This is the visible front of a cabinet drawer, and 80,000 are needed a year. It fills an opening of 375 x 120 mm with an even gap, and may be 26 mm deep, but for its screw tabs. Take the middle of its lower edge, on the face, as datum. A cam lock (19 mm diameter, 16 mm across flats) sits 79 mm up. Its cam, 18 mm wide and 2 mm thick, reaches 48 mm from the lock's axis and swings up out of the top edge from the right, 13 mm behind the face. A finger pull needs a cut-out of 122.4 x 31.9 mm starting 25.7 mm up, with 6 mm upper corners. Behind the face, the lock's nut clamps a channel of 1.5 mm steel, 135 x 108 mm and 10 mm deep, which spreads the pull's force up to the flanges. The drawer's side walls have their outer faces 161.9 mm from the middle, with M4 screws 34 mm back and 80 mm up; its floor ends in a lip that hangs from 10 down to 2 mm, 25 mm back. Slides fill the space beside the walls up to 57.5 mm. A locked drawer may be tugged with 200 N.

A gap of 2 mm all round makes the face 371 x 116 mm. It is a shallow pan of 0.8 mm steel, 26 mm deep, because flanges on all four edges keep a thin face flat.

The lower flange turns up 5 mm and hooks behind the floor's lip with 3 mm of overlap, so the bottom needs no screws. At each end the flange turns in again to a tab 40 mm high, which starts at 60 mm to clear the slide. Its collar gives an M4 screw three turns of thread.

The cam passes a 4.5 mm slot in the top flange. When someone tugs, the slot's edge backs the cam, at about 200 / (18 x 0.8) = 14 MPa, so the lock alone doesn't twist the face. The die forms tabs and returns, and a gooseneck punch on the brake folds the flanges. The long returns are only 240 mm, to let that punch in. Powder coat finishes it.

CAD program (CadQuery, mm):

```python
"""Drawer front. Origin: middle of the lower edge of its face."""

import cadquery as cq

W = 425
BAR = 25
OPEN_H = 120
TF = 0.8
PLAY = 0.2
FRONT_CORNER = 1.8
OPEN_X = W / 2 - BAR
GAP = 2
FRONT_D, FRONT_RETURN, FRONT_RETURN_L = 26, 5, 240       # the long returns stop short of the ends, to let the brake's punch in
TAB_Z, TAB_H, TAB_L = 80, 40, 16                         # screw tabs of the front
FRONT_W, FRONT_H = 2 * (OPEN_X - GAP), OPEN_H - 2 * GAP
PULL_Z = 25
PULL_CUT_W, PULL_CUT_H, PULL_CUT_R = 122.4, 31.9, 6      # cut-out in the front
PULL_COVER = 0.7
LOCK_Z = FRONT_H - 37
LOCK_D = 19
LOCK_AF = 16
CAM_Y = 13
CAM_T = 2
SWING = (-12, 33)
GUIDE = (1.5, 1)
SLIDE_W = 13.1
SLIDE_X = 175
BOX_X = SLIDE_X - SLIDE_W
PILOT = 3.65
COLLAR_H = 1.3
FRONT_SCREW_Y = FRONT_D + TAB_L / 2


def folded(plane, points, start, end, t):
    """Sheet bent square: its section lies left of the points in plane, and runs from start to end on the third axis."""
    path = [cq.Vector(*p) for p in points]
    left = [cq.Vector(0, 0, 1).cross((b - a).normalized()) for a, b in zip(path, path[1:])]
    normals = [left[0], *(a + b for a, b in zip(left, left[1:])), left[-1]]
    other = [p + n * t for p, n in zip(path, normals)]
    section = cq.Workplane(plane).workplane(offset=start)
    sheet = section.polyline(path + other[::-1]).close().extrude(end - start)
    for p, q, a, b in zip(path[1:], other[1:], left, left[1:]):
        inside, outside = (q, p) if a.cross(b).z > 0 else (p, q)
        for corner, radius in ((inside, t), (outside, 2 * t)):
            middle = section.plane.toWorldCoords((corner.x, corner.y, (end - start) / 2))
            sheet = sheet.edges(cq.selectors.NearestToPointSelector(middle.toTuple())).fillet(radius)
    return sheet


def cam_slot(z, before, behind):
    """A slot that the lock's cam swings into."""
    return (
        cq.Workplane("XY", origin=(sum(SWING) / 2, CAM_Y + (CAM_T + behind - before) / 2, z))
        .slot2D(SWING[1] - SWING[0], before + CAM_T + behind)
        .extrude(2, both=True)
    )


x, corner, tab = FRONT_W / 2, FRONT_CORNER, BOX_X + TF

front = (
    folded("YZ", [(FRONT_D - corner, FRONT_H), (0, FRONT_H), (0, 0), (FRONT_D - corner, 0)], 0, x - corner, TF)
    .union(folded("YZ", [(FRONT_D, FRONT_H - FRONT_RETURN), (FRONT_D, FRONT_H), (0, FRONT_H), (0, 0), (FRONT_D, 0), (FRONT_D, FRONT_RETURN)], 0, FRONT_RETURN_L / 2, TF))
    .union(folded("XY", [(0, 0), (x, 0), (x, FRONT_D), (BOX_X + corner, FRONT_D)], corner, FRONT_H - corner, TF))
    .union(folded("XY", [(tab + corner, FRONT_D), (tab, FRONT_D), (tab, FRONT_D + TAB_L)], TAB_Z - TAB_H / 2, TAB_Z + TAB_H / 2, TF))
)

# screw collar
seat = cq.Workplane("YZ", origin=(tab, FRONT_SCREW_Y, TAB_Z))
front = (
    front
    .union(seat.circle((PILOT + TF) / 2).extrude(COLLAR_H))
    .cut(seat.circle(PILOT / 2).extrude(COLLAR_H + TF, both=True))
    .mirror("YZ", union=True)
)

# the holes for lock and pull
lock_hole = (
    cq.Workplane("XZ", origin=(0, 0, LOCK_Z))
    .circle(LOCK_D / 2 + PLAY)
    .extrude(-TF)
    .intersect(
        cq.Workplane("XZ", origin=(0, 0, LOCK_Z))
        .rect(LOCK_AF + 2 * PLAY, 2 * LOCK_D)
        .extrude(-TF)
    )
)
pull_hole = (
    cq.Workplane("XZ", origin=(0, 0, PULL_Z + PULL_COVER + PULL_CUT_H / 2))
    .rect(PULL_CUT_W, PULL_CUT_H)
    .extrude(-TF)
    .edges("|Y and >Z")
    .fillet(PULL_CUT_R)
)

result = front.cut(lock_hole).cut(pull_hole).cut(cam_slot(FRONT_H, *GUIDE))
```
